- Leads heat from three power transistors on a motor's driver board to the aluminium cover above them.
- Transistors: each 3.3 mm square, in a row at 4.6 mm pitch; take the middle one's centre as datum, with x along the row.
- Gap from their tops to the cover: 1.2 mm, with the usual scatter of soldered parts.
- Keep clear of the contact sockets, whose rims begin at y = +2.5 mm and stand 0.7 mm lower than the transistors' tops, and of two 5 mm posts at x = ±10, y = −2.2 mm.
- It must insulate, and must not press hard on the solder joints.
- It is laid in the cover first and has to stay there while the cover is turned over and fitted. The cover comes off again for repairs.
- 1,500 a year.

The gap varies with every soldered part, so the filler has to be soft. Silicone sheet gives way, insulates, and clings to the cover by its own tack, so it needs no glue and comes away with the cover. It must be gap-filler sheet, loaded with ceramic powder to conduct about 3 W/m K: plain silicone rubber is stiffer and conducts only about 0.2.

The sheet is 1.5 thick and is squeezed to 1.2, a fifth. That takes up the scatter without a hard push on the solder joints.

One pad serves all three transistors, as three small ones would take longer to place. The row measures 2 × 4.6 + 3.3 = 12.5 by 3.3. The pad is 13 × 4.5, so it overlaps the row by 0.25 at each end and 0.6 at each side. Before it is squeezed, it ends about 0.25 from the sockets' rims and 1 from the posts. The squeeze pushes out 3.3 × 0.3 / 2 = 0.5 mm² at each side, which spreads the pad by up to 0.4, so it can reach over the rims. It doesn't touch them: even at its full 1.5 it hangs only 0.3 below the transistors' tops, and the rims are 0.7 below.

A steel-rule die cuts it from the sheet, with corners of 1 mm radius.

The part in CadQuery (millimetres):

```python
"""Thermal pad."""

import cadquery as cq

PAD_L, PAD_W, PAD_CORNER = 13, 4.5, 1
PAD_T = 1.5  # squeezed by a fifth

pad = (
    cq.Workplane("XY")
    .rect(PAD_L, PAD_W)
    .extrude(PAD_T)
    .edges("|Z")
    .fillet(PAD_CORNER)
)

result = pad
```
